A small hydraulic cylinder hangs from a pin between two of these ears, beside a grapple's centre tube. Measure from the pin's axis, x outward and y up.

- Pin: 3.46 mm.
- The cylinder's eye is 5 mm wide, and the ears stand 5.5 mm apart.
- Below the eye the cylinder widens to a 9 mm round, starting 8 mm from the pin. It leans outward by 14 to 17 degrees.
- The tube is 19.05 mm in diameter, with its axis at x = -19.7.
- A 1.9 mm top plate has its underside at y = +5.1. A hose distributor sits flat on top of it. The plate has a slot for each ear, 3.65 mm long in x and 1.77 mm wide, centred at x = -6.4.
- Each ear takes up to 43 N along the cylinder, mostly upward.
- Outdoor use. 2,000 a year, with the holes of each pair in line.

The 9 mm cylinder is wider than the gap between the ears, so the ear has to hold the pin and then get out of the way. Its lower edge slopes from the pin's boss back to the tube and passes about 1.6 mm clear of the cylinder's shoulder.

It is laser cut from 1.52 mm 304. The straight inner edge is 17.1 mm long and is welded down the tube. The pin stands 10.6 mm off that seam, so 43 N bends it with 456 N mm on 74 mm3, about 6 MPa. A tab fits a slot in the top plate and ends flush, leaving the distributor a flat seat.

A 4.5 mm radius leaves 2.75 mm of wall round the hole, which is reamed to 3.5 mm in line with its partner after welding. A hole laser cut at 3.5 mm would leave the reamer nothing to take, so it is cut at 3.2 mm, which leaves 0.15 mm a side.

CAD program (build123d, mm):

```python
"""Upper ear. About the cylinder's upper pin."""

from math import acos, atan2, cos, degrees, hypot, radians, sin, sqrt
from build123d import *

RIB = 1.52
BASE = 1.9
SIDE_PLAY = 0.5  # of an eye in a welded fork
REAM = 0.3  # the hole is laser cut so much smaller, and reamed with its partner's after welding
TOP_Z = 130.1
TOP_T = BASE
CORE_D = 19.05
EAR_BLEND = 2.5
EAR_TAB_AT, EAR_TAB = 13.3, 3.4
UPPER_R, UPPER_Z, UPPER_PIN, CAP_W = 19.7, 125, 3.5, 5
UPPER_FORK = CAP_W + SIDE_PLAY
UPPER_EAR_R, UPPER_EAR_TOP, UPPER_EAR_FOOT = 4.5, 16.5, 113


def polar(centre, radius, angle):
    return (centre[0] + radius * cos(radians(angle)), centre[1] + radius * sin(radians(angle)))


def heading(a, b):
    return degrees(atan2(b[1] - a[1], b[0] - a[0]))


def nearest(sketch, *points):
    return [sketch.vertices().sort_by_distance(Vector(*p))[0] for p in points]


def tangent_point(point, centre, radius, side):
    """Where a line from the point touches the circle."""
    far = hypot(point[0] - centre[0], point[1] - centre[1])
    return polar(centre, radius, heading(centre, point) + side * degrees(acos(radius / far)))


root, top = sqrt(CORE_D**2 - UPPER_FORK**2) / 2 - UPPER_R, TOP_Z - UPPER_Z
shoulder, waist, foot = (UPPER_EAR_TOP - UPPER_R, top), polar((0, 0), UPPER_EAR_R, 105), (root + RIB, UPPER_EAR_FOOT - UPPER_Z)
under = tangent_point(foot, (0, 0), UPPER_EAR_R, 1)
with BuildPart() as ear:
    with BuildSketch() as outline:
        with BuildLine():
            Polyline(under, foot, (root, foot[1]), (root, top), shoulder, waist)
            ThreePointArc(waist, (UPPER_EAR_R, 0), under)
        make_face()
        fillet(nearest(outline, waist), EAR_BLEND)
        with Locations((EAR_TAB_AT - UPPER_R, top)):
            Rectangle(EAR_TAB, 2 * TOP_T)
        Circle((UPPER_PIN - REAM) / 2, mode=Mode.SUBTRACT)
    extrude(amount=RIB)

result = ear.part
```
